Holding a 195 mm grinding disc on its arbor is this part's job, on an M16 stud that stands 10 mm out of the disc's front face. The disc has a 22.23 mm bore, and its rim stands 1 mm proud of that face; it grinds with the rim, tilted by 10° or more to a flat concrete surface, which nothing at the centre may touch. Discs are changed often and by hand, in wet dust, and 300 nuts are needed a year.

The tilt sets the height. From the rim to the edge of the nut the concrete's surface rises away from the disc at 10°, and the nut has to stay below that line. A round nut 44 mm across and 10 mm thick touches it only below about 7°: its outer edge is 9 mm above the rim and 75 mm in from it.

The 44 mm diameter gives a clamping ring about 10 mm wide round the disc's bore. All 10 mm of height is thread, level with the stud's end.

Flats for a spanner would have to stand out of the face or cut into the clamping ring. Four 5 mm holes on a 32 mm circle take a pin spanner instead; they go right through, so packed dust can be pushed out. It is turned from C45 bar, drilled, tapped and zinc plated against the wet.

CAD program (build123d, mm):

```python
"""Disc nut."""

import math
from typing import NamedTuple
from build123d import *

CENTRE = (0, 0)
PITCH = {4: 0.7, 5: 0.8, 6: 1, 8: 1.25, 10: 1.5, 12: 1.75, 16: 2, 20: 2.5}
DRILL_POINT = 140
LEAD_IN = 0.5


def polar(radius, degrees, centre=CENTRE):
    return centre[0] + radius * math.cos(math.radians(degrees)), centre[1] + radius * math.sin(math.radians(degrees))


def ring(circle, count, centre=CENTRE, without=()):
    """A bolt circle, half a step off the first axis."""
    return [polar(circle / 2, (k + 0.5) * 360 / count, centre) for k in range(count) if k not in without]


class Cut(NamedTuple):
    """A machined feature along one axis, from its mouth to its floor; at lists the other two coordinates."""
    kind: str  # face, seat, spigot (a face round a chamfered island), pocket (at is its outline, d twice its corner radius), drill, counterbore, ream or tap
    axis: str
    at: list
    d: float
    mouth: float
    floor: float
    void: float = 0  # diameter that is open already
    island: float = 0  # diameter that stays standing
    frame: Location = Location()
    point: float = DRILL_POINT

    @property
    def up(self):
        return 1 if self.mouth > self.floor else -1


NUT_D = 44
WAY = {"X": Vector(1, 0, 0), "Y": Vector(0, 1, 0), "Z": Vector(0, 0, 1)}
ACROSS = {"X": Plane.YZ, "Y": Plane.XZ, "Z": Plane.XY}
CUT = Mode.SUBTRACT


def level(axis, station):
    return Plane(origin=WAY[axis] * station, x_dir=ACROSS[axis].x_dir, z_dir=ACROSS[axis].z_dir)


def along(axis, at=CENTRE, station=0, sense=1):
    """The place of something drawn about z that lies along an axis."""
    return Plane(origin=level(axis, station).from_local_coords(at), x_dir=ACROSS[axis].x_dir, z_dir=WAY[axis] * sense).location


def outline_sketch(plane, outline, radius=0):
    with BuildSketch(plane) as sketch:
        with BuildLine():
            Polyline(*outline, close=True)
        make_face()
        if radius:
            fillet(sketch.vertices(), radius)
    return sketch.sketch


def revolved(profile):
    with BuildPart() as body:
        revolve(outline_sketch(Plane.XZ, [(d / 2, z) for d, z in profile]), Axis.Z)
    return body.part


def turned(profile, axis="Z", at=(CENTRE,), mode=Mode.ADD, frame=Location()):
    """Revolves a closed profile of (diameter, station) at each place."""
    body = revolved(profile)
    with Locations(*[frame * along(axis, p) for p in at]):
        add(body, mode=mode)


def tap_drill(cut):
    """Diameter and floor of the hole that is drilled for a tap or a reamer."""
    if cut.kind == "tap":
        return round(cut.d - PITCH[cut.d] + 0.01, 1), cut.floor - cut.up * 1.7 * PITCH[cut.d]
    return (round(cut.d - 0.2, 1), cut.floor - cut.up) if cut.kind == "ream" else (cut.d, cut.floor)


def point_long(d, point=DRILL_POINT):
    return d / 2 / math.tan(math.radians(point / 2))


def machine(cuts):
    """Takes the listed features out of the piece."""
    cutters = []
    for c in cuts:
        if c.kind == "pocket":
            extrude(outline_sketch(Plane(c.frame * level(c.axis, c.mouth).location), c.at, c.d / 2), amount=c.floor - c.mouth, dir=way(c.frame, WAY[c.axis]), mode=CUT)
            continue
        if c.kind == "seat":
            profile = [(0, c.mouth), (c.d + 2 * LEAD_IN, c.mouth), (c.d, c.mouth - c.up * LEAD_IN), (c.d, c.floor), (0, c.floor)]
        elif c.kind == "spigot":
            profile = [(c.island - 2 * LEAD_IN, c.mouth), (c.d, c.mouth), (c.d, c.floor), (c.island, c.floor), (c.island, c.mouth - c.up * LEAD_IN)]
        elif c.kind in ("face", "counterbore"):
            profile = [(c.island, c.mouth), (c.d, c.mouth), (c.d, c.floor), (c.island, c.floor)]
        else:
            d, floor = tap_drill(c)
            step = [(d, c.floor), (d, floor)] if d != c.d else []
            profile = [(0, c.mouth), (c.d, c.mouth), (c.d, c.floor), *step, (0, floor - c.up * point_long(d, c.point))]
        cutters += copies([c.frame * along(c.axis, at) for at in c.at], revolved(profile))
    if cutters:
        add(cutters, mode=CUT)


def copies(frames, piece):
    return [frame * piece for frame in frames]


def spot(frame, *point):
    return tuple((frame * Pos(*point)).position)


def way(frame, direction):
    return tuple(Vector(spot(frame, *direction)) - frame.position)


class Round(NamedTuple):
    """A turned piece: its outside and its bore as (diameter, station), both from the low end up."""
    outside: list
    inside: list

    @property
    def profile(self):
        return self.outside + (self.inside or [(0, self.outside[0][1]), (0, self.outside[-1][1])])[::-1]


def steps(start, *lengths, lead=-LEAD_IN):
    """A stepped diameter from (diameter, end station) pairs, chamfered at both ends; a bore takes a positive lead."""
    points = []
    for d, end in lengths:
        points += [(d, start), (d, end)]
        start = end
    (d0, z0), (d1, z1) = points[0], points[-1]
    first = [(d0 + 2 * lead, z0), (d0, z0 + abs(lead))] if d0 else [(0, z0)]
    last = [(d1, z1 - abs(lead)), (d1 + 2 * lead, z1)] if d1 else [(0, z1)]
    return first + points[1:-1] + last


STUD = 16
NUT_THICK = 10  # it clears the work from 8 degrees of tilt; the disc grinds with its rim, tilted by 10 to 15
DISC_NUT = Round(steps(0, (NUT_D, NUT_THICK), lead=-1), [])
DISC_NUT_HOLES = [Cut("tap", "Z", [CENTRE], STUD, NUT_THICK, -4.5), Cut("drill", "Z", ring(32, 4), 5, NUT_THICK, -1)]  # for a pin spanner

with BuildPart() as nut:
    turned(DISC_NUT.profile)
    machine(DISC_NUT_HOLES)

result = nut.part
```
